- A link of the parallelogram that keeps a robot's wrist level. It also carries a cable cover.
- Two pivot axes, 1,220 mm apart. Datum: the lower axis and the rod's mid-plane.
- At each end, a pin comes from a lug whose face is 31 mm right of the mid-plane. It carries two taper roller bearings 30 x 55 x 17 mm, from 15 mm right to 19 mm left, and a seal 35 x 47 x 7 mm to the right of them.
- Caps close both bearing rooms from the left, each by four M5 screws on a 67 mm circle. Each room needs an M6 grease point.
- The cover's inner face lies 57 mm left of the mid-plane, with M6 screws 32 mm either side of the centre line at heights of 160, 250, 965 and 1,055 mm.
- Load: about 9 kN of pull and 6 kN of thrust, alternating.
- It moves with the arm; keep it light. No heat treatment for large castings. 400 a year.

Thrust on a long slim rod makes buckling the first question. A bar 52 mm deep and 30 mm thick in aluminium buckles at about π² x 72,000 x 110,000 / 1,220² = 52 kN, over eight times the thrust. Beside the eyes it has shallow pockets with a clamping hole, which leave about 1,150 mm² there: 9,000 / 1,150 = 8 MPa, low enough for A356 as cast.

Sand casting forms bar, eyes and eight cover posts in one piece, with 1.5° of draft from the mid-plane. The posts stand partly outside the bar's edges, where the cover's screws are.

Each eye is 56 mm wide and 84 mm across. Both are bored from the left: 55 mm for the bearings, then 47 mm for the seal, and a 3 mm shoulder at the far side that keeps the seal in. As both caps lie on the same side, one set-up can bore both eyes and hold their distance. The grease hole enters between the seal and the inner bearing.

Two plain 6.6 mm holes in the bar hold the casting on the mill's table.

The model, in CadQuery:

```python
"""Rear rod."""

import math
import cadquery as cq

LEFT, RIGHT = -1, 1
LOWER_ARM = 1220
REAR_ROD_Y = -329
DRAFT = 1.5
LEAD_IN = 1
PITCH = {5: 0.8, 6: 1}
CLEARANCE = {6: 6.6}  # ISO 273
PIVOT_NIPPLE = 6
EYE_SHOULDER = 3
PIN_GAP, PIN_EYE, PIN_BOSS, PIN_SHOULDER = 3, 56, 84, 16
PIN_BEARING = 55
PIN_SEAL_BORE, PIN_SEAL = 35, 47
PIN_CAP_CIRCLE = 67
PIN_REACH = PIN_GAP + PIN_EYE / 2  # from a lug's face to the rod's middle
LEVEL_ROD_DEEP, LEVEL_ROD_THICK = 52, 30
COVER_THICK, COVER_SCREW, COVER_BOSS = 2, 6, 18
ROD_COVER_Y = -388
ROD_COVER_FROM, ROD_COVER_TO = 140, 1075


def oblong(wide, high, radius):
    return cq.Sketch().rect(wide, high).vertices().fillet(radius)


def both_halves(half):
    """A casting's half and its mirror image across the parting."""
    return half.union(half.mirror("XZ"))


def tapped(size, thread, deep=None):
    """What a tapped hole takes away, from the origin along y."""
    d = round(size - PITCH[size] + 0.01, 1)
    deep = deep or thread + 3 * PITCH[size]
    point = d / 2 / math.tan(math.radians(59))
    return (
        cq.Workplane("XY")
        .polyline([(0, -0.3), (size / 2, -0.3), (size / 2, thread), (d / 2, thread), (d / 2, deep), (0, deep + point)])
        .close()
        .revolve(360, (0, 0, 0), (0, 1, 0))
    )


def rod_eye_bore():
    """The bores for two bearings, a seal and its shoulder, all from the cap's side."""
    mouth = -PIN_EYE / 2
    deep = mouth + PIN_GAP + PIN_EYE - PIN_SHOULDER
    floor = mouth + PIN_EYE - EYE_SHOULDER
    bearing, seal, shoulder = PIN_BEARING / 2, PIN_SEAL / 2, PIN_SEAL_BORE / 2 + 3
    return (
        cq.Workplane("XY")
        .polyline([
            (0, mouth), (bearing + LEAD_IN, mouth), (bearing, mouth + LEAD_IN), (bearing, deep),
            (seal + LEAD_IN, deep), (seal, deep + LEAD_IN), (seal, floor),
            (shoulder, floor), (shoulder, floor + EYE_SHOULDER + 1), (0, floor + EYE_SHOULDER + 1),
        ])
        .close()
        .revolve(360, (0, 0, 0), (0, 1, 0))
    )


ROD_COVER_SCREWS = [(u, v) for u in (-32, 32) for v in (ROD_COVER_FROM + 20, ROD_COVER_FROM + 110, ROD_COVER_TO - 110, ROD_COVER_TO - 20)]
COVER_SEAT = ROD_COVER_Y - REAR_ROD_Y + COVER_THICK

half = LEVEL_ROD_THICK / 2
rod = both_halves(
    cq.Workplane("XZ", origin=(0, 0, LOWER_ARM / 2))
    .placeSketch(oblong(LEVEL_ROD_DEEP, LOWER_ARM, 10))
    .extrude(half, taper=DRAFT)
    .faces("<Y").edges().fillet(6)
)

for z, inward in ((0, 1), (LOWER_ARM, -1)):
    eye = both_halves(
        cq.Workplane("XZ", origin=(0, 0, z)).circle(PIN_BOSS / 2 + 1).extrude(PIN_EYE / 2, taper=DRAFT)
    )
    # the corner where the eye meets the rod
    corner = cq.selectors.BoxSelector((-27, -16, z + inward * 30), (27, 16, z + inward * 44))
    rod = rod.union(eye).edges(corner).fillet(10)

    pocket = (
        cq.Workplane("XZ", origin=(0, half + 1, z + inward * 100))
        .placeSketch(oblong(26, 90, 10))
        .extrude(6, taper=8)
        .faces("<Y").edges().fillet(3)
    )
    rod = rod.cut(pocket).cut(pocket.mirror("XZ"))

# Posts that carry a cable cover
posts = cq.Workplane("XZ").pushPoints(ROD_COVER_SCREWS).circle(COVER_BOSS / 2 + 1).extrude(-COVER_SEAT, taper=DRAFT)
rod = rod.union(posts)

nipple_y = PIN_REACH - PIN_SHOULDER + 0.5  # between the seal and the inner cup
nipple_x = PIN_BOSS / 2 + 1 - nipple_y * math.tan(math.radians(DRAFT))
cap_screw = tapped(5, 10)
nipple = tapped(PIVOT_NIPPLE, 8, 21).rotate((0, 0, 0), (0, 0, 1), 90 + DRAFT)
for z in (0, LOWER_ARM):
    rod = rod.cut(rod_eye_bore().translate((0, 0, z)))
    for u, v in ((1, 0), (0, 1), (-1, 0), (0, -1)):
        rod = rod.cut(cap_screw.translate((u * PIN_CAP_CIRCLE / 2, -PIN_EYE / 2, z + v * PIN_CAP_CIRCLE / 2)))
    rod = rod.cut(nipple.translate((nipple_x, nipple_y, z)))

cover_screw = tapped(COVER_SCREW, 12)
for x, z in ROD_COVER_SCREWS:
    rod = rod.cut(cover_screw.translate((x, COVER_SEAT, z)))

# The casting is screwed to the mill's table by them.
clamps = (
    cq.Workplane("XZ")
    .pushPoints([(0, 80), (0, LOWER_ARM - 80)])
    .circle(CLEARANCE[6] / 2)
    .extrude(12, both=True)
)
rod = rod.cut(clamps)

result = rod
```
